Close the open ends of a weatherproof electronics box. The rest of the box is a folded aluminium trough, 2 mm thick and 300 mm wide outside, with 4 mm outside radii at the floor.

Heights are from the floor's underside. The trough's walls rise to 183 mm, turn inward as an 18 mm wide shoulder, and finish in an upright lip whose top is at 197.6 mm. At each end the floor, the walls and the outer 12 mm of that shoulder stop 2 mm short of the box's outer end face; the rest of the shoulder, lip included, stops 18.2 mm short of it.

The lid presses a continuous foam strip on the lip, with about 50 N round the whole box, so the sealing edge must carry on across the end without a step. The box stands in the rain. Each end also needs a place for an M4 earthing screw. We build one box a year, so two pieces.

The sealing edge has to continue at the same height and the same distance from the outside, so this wall carries its own 18 mm shoulder and its own lip up to 197.6 mm. Wall, shoulder and lip are one 2 mm 5052-H32 sheet, laser-cut and folded twice, then welded to the trough and powder coated.

The flat wall is 300 × 183 mm with 4 mm corners, which follow the trough's bends. The shoulder is 275.6 mm long, so it drops between the trough's two corner strips with 0.2 mm at each side. Above its bend the lip is trimmed to 268 mm, flush with the outer faces of the neighbouring lips, which leaves no step under the foam.

Reliefs 2 mm wide beside the fold keep the sheet from tearing there; the weld fills them. It runs unbroken along every joint with the trough and also closes the 0.2 mm slit at each corner of the lip, where it is filed flush so that the foam lies flat. A 4.5 mm hole, 42 mm up, takes the earthing screw. Powder coat insulates, so a 12 mm circle round the hole is masked on the inner face before coating, and the earth lead's lug bears on bare metal there.

CAD program (CadQuery, mm):

```python
"""Enclosure end."""

import cadquery as cq

M4_HOLE = 4.5
BOX_L = 300
BOX_H = 183
BOX_T = 2
BOX_BEND = 2 * BOX_T  # outside radius
GUTTER, BOX_RELIEF, CORNER_GAP = 18, 2, 0.2
GUTTER_FLAT = GUTTER - BOX_BEND - BOX_RELIEF  # runs on into the corners
LID_TOP = 205
GASKET_SQUEEZED = 5.4
BOX_LIP_TOP = LID_TOP - BOX_T - GASKET_SQUEEZED
EARTH_AT = (11, 42)
BAR = 40

END_GUTTER_L = BOX_L - 2 * (GUTTER_FLAT + CORNER_GAP)
END_LIP_L, END_LIP_FROM = BOX_L - 2 * (GUTTER - BOX_T), BOX_H + BOX_T + 1  # above its bend an end's lip stops flush with the front and back lips


def end_wall():
    """The flat of an end wall, with the reliefs beside its gutter."""
    wall = (
        cq.Workplane("XZ")
        .center(0, BOX_H / 2)
        .rect(BOX_L, BOX_H)
        .extrude(-BOX_T)
        .edges("|Y")
        .fillet(BOX_BEND)
    )
    relief = (
        cq.Workplane("XZ")
        .center(0, BOX_H)
        .rect(END_GUTTER_L + 2 * BOX_RELIEF, 2 * (BOX_BEND + BOX_RELIEF))
        .extrude(-BOX_T)
    )
    earth = cq.Workplane("XZ").center(*EARTH_AT).circle(M4_HOLE / 2).extrude(-BOX_T)
    return wall.cut(relief).cut(earth)


def gutter():
    """Folded sheet of a wall's top, with its gutter and lip."""
    return (
        cq.Workplane("YZ")
        .moveTo(0, BOX_H - GUTTER)
        .lineTo(0, BOX_H - BOX_BEND)
        .tangentArcPoint((BOX_BEND, BOX_BEND))
        .lineTo(GUTTER - BOX_BEND, BOX_H)
        .tangentArcPoint((BOX_T, BOX_T))
        .lineTo(GUTTER - BOX_T, BOX_LIP_TOP)
        .lineTo(GUTTER, BOX_LIP_TOP)
        .lineTo(GUTTER, BOX_H + BOX_T)
        .tangentArcPoint((-BOX_BEND, -BOX_BEND))
        .lineTo(BOX_BEND, BOX_H - BOX_T)
        .tangentArcPoint((-BOX_T, -BOX_T))
        .lineTo(BOX_T, BOX_H - GUTTER)
        .close()
        .extrude(END_GUTTER_L / 2, both=True)
    )


lip_ends = (
    cq.Workplane("XY", origin=(0, GUTTER, END_LIP_FROM))
    .rarray(END_LIP_L + BAR, 1, 2, 1)
    .rect(BAR, GUTTER)
    .extrude(BAR)
)

result = end_wall().union(gutter()).cut(lip_ends)
```
